A radar antenna on a spray drone spins at 900 rpm inside a sealed drum, and this shaft carries everything that turns; 10,000 a year. Along its axis from the outer bearing's face, two 10 × 19 × 5 mm ball bearings (inner rings 12.9 mm outside) fill the first 10 mm, a motor rotor with a 17 mm bore sits from 16 to 26 mm, and a slip ring's turning half with a 12 mm bore from 39.5 to 44.5. The slip ring's fixed half, with a 21 mm bore, stands round the shaft from 34 to 39 mm and must not be touched. The antenna board, 88 mm long and centred at 98 mm, has M3 screw holes at 64 and 94 mm; its back must lie 2.1 mm off the axis, so that its angle sensor turns on the axis. The motor gives 0.25 N m at most.

With only 0.25 N m to carry, running true counts for more than strength. The spindle is turned from 6061-T6, which is light and cuts quickly, and then milled and tapped for the board.

The bearing journal is 10.01 mm, a light press fit. It ends at a 12.5 mm shoulder, which backs the 12.9 mm inner ring without reaching the outer one.

The rotor seat is 16.96 mm, so 0.04 mm remains in the bore for adhesive. A 19 mm collar stops the rotor at 26 mm, and its other end locates the slip ring at 39.5 mm. From there a stem of 11.96 mm runs out to carry slip ring and board.

The flat starts 1 mm before the board's edge and lies 2.1 mm past the axis, where the board's back has to be. That leaves 3.9 mm of metal for the two M3 threads, more than one screw diameter.

The part in build123d (millimetres):

```python
"""Radar spindle. z runs along its axis, and the outer bearing's face lies at z = 8, not at zero."""

import math
from build123d import *

DRAFT = 1
BOARD_T = 1.6
JOURNAL_FIT = 0.01
RADAR_BEARING_Z = 8
RADAR_STATOR_Z = 25
RADAR_HUB = 42
ANTENNA_BOARD, ANTENNA_Z, ANTENNA_HOLES = (88, 76), 106, (72, 102)
SPINDLE_FLAT = -BOARD_T - 0.5  # past the axis, so that the angle sensor on the board turns on its magnet's axis
CUT = Mode.SUBTRACT


def pegs(places, d, z0, z1, angle=DRAFT, on=Plane.XY):
    """Round bosses or core pins, d across at z0 and narrowing toward z1."""
    tip = d / 2 - abs(z1 - z0) * math.tan(math.radians(angle))
    planes = [Plane((x, y, z0), x_dir=(0.6, 0.8, 0), z_dir=(0, 0, z1 - z0)) for x, y in places]
    return [on.location * (Solid.make_cone(d / 2, tip, abs(z1 - z0), plane) if angle else Solid.make_cylinder(d / 2, abs(z1 - z0), plane)) for plane in planes]


def turned(profile, on=Plane.XY):
    """The profile of (radius, z) points, revolved about z."""
    face = Face(Wire.make_polygon([(0.6 * r, 0.8 * r, z) for r, z in profile]))
    return on.location * Solid.revolve(face, 360, Axis.Z)


def block(x0, x1, y0, y1, z0, z1):
    return Solid.make_box(x1 - x0, y1 - y0, z1 - z0, Plane((x0, y0, z0)))


SPINDLE_COLLAR = RADAR_HUB + 5.5


def spindle_profile():
    """Radius and z: bearing journal, rotor seat, collar, and the stem for the slip ring and the board."""
    r, journal, rotor, end = 5 + JOURNAL_FIT / 2, RADAR_BEARING_Z + 10, RADAR_STATOR_Z + 9, ANTENNA_HOLES[1] + 6
    return [(4.5, RADAR_BEARING_Z - 1), (r, RADAR_BEARING_Z - 0.5), (r, journal), (6.25, journal), (6.25, journal + 3), (8, journal + 3), (8.48, journal + 3.5), (8.48, rotor), (9.5, rotor),
            (9.5, SPINDLE_COLLAR), (5.98, SPINDLE_COLLAR), (5.98, end - 0.5), (5.5, end)]


profile = spindle_profile()
with BuildPart() as spindle:
    add(turned([(0, profile[0][1]), *profile, (0, profile[-1][1])]))
    add(block(SPINDLE_FLAT, 10, -10, 10, ANTENNA_Z - ANTENNA_BOARD[0] / 2 - 1, 120), mode=CUT)
    add(pegs([(0, z) for z in ANTENNA_HOLES], 3, -7, 7, 0, Plane.YZ), mode=CUT)

result = spindle.part
```
